- Latches the hinged top of a lathe steady rest; swings aside to free it.
- Datum: pivot pin axis, bolt upright when latched.
- Pivot: hardened pin, 5.008 mm, loose in the base lug. It must turn with the bolt.
- Slots in base and top are 8.5 wide. The base slot's flat floor is 8.4 from the pivot, on the inner side, facing outward and 30 degrees downward.
- The top's nut seat is 28.5 above the pivot; M8 nut, 6.8 high.
- Opened, the bolt falls outward and must stop by itself 90 to 105 degrees from upright, clear of a knob below.
- Pull: 3 kN normally, 16 kN if someone overdoes the spanner.
- Oily surroundings. Yearly need: 1,000.

The overload sets the material. 16 kN on the 36.6 mm² stress area of an M8 thread is 440 MPa, so the bolt is turned from 42CrMo4 bar bought already tempered. Normal tightening gives 82 MPa.

The shank reaches 38 mm above the pivot, 2.7 mm past the nut. The top 16 mm is threaded, so the nut can draw down well below its seat.

The eye is a 14 mm ball milled to 8.2 mm, which leaves 0.3 mm in the slot. Its 7 mm radius clears the slot's floor. The hole is reamed to 4.99 mm to grip the pin.

A short tail under the eye is milled away on one side to leave a heel. Its edge lies 9.5 mm below the pivot and 1.5 mm to the side, 9.6 mm from the centre. That is more than 8.4 mm, so it meets the floor and stops the bolt at about 100 degrees.

CAD program (build123d, mm):

```python
"""Swing bolt."""

from build123d import *

EYE_D = 14
EYE_T = 8.2
HEEL_X, HEEL_L = 1.5, 9.5  # the edge under the eye that meets the slot's floor and holds the open bolt clear of the knob
LATCH_D = 8
LATCH_L = 38
DOWEL_D = 5  # nominal, of the pivot pin
DRIVE = 0.01  # dowel holes in steel are reamed so much under
BREAK = 0.5  # half the chamfer at the shank's end
BASE = (Align.CENTER, Align.CENTER, Align.MIN)

with BuildPart() as bolt:
    Cylinder(LATCH_D / 2, LATCH_L, align=BASE)
    chamfer(bolt.edges().sort_by(Axis.Z)[-1], 2 * BREAK)
    Sphere(EYE_D / 2)
    with GridLocations(0, EYE_T + EYE_D, 1, 2):
        Box(EYE_D, EYE_D, EYE_D, mode=Mode.SUBTRACT)
    Cylinder(LATCH_D / 2, HEEL_L, rotation=(180, 0, 0), align=BASE)
    with Locations((-HEEL_X, 0, -EYE_D / 2)):
        Box(EYE_D, EYE_D, EYE_D, align=(Align.MIN, Align.CENTER, Align.MAX), mode=Mode.SUBTRACT)
    Cylinder((DOWEL_D - DRIVE) / 2, EYE_D, rotation=(90, 0, 0), mode=Mode.SUBTRACT)

result = bolt.part
```
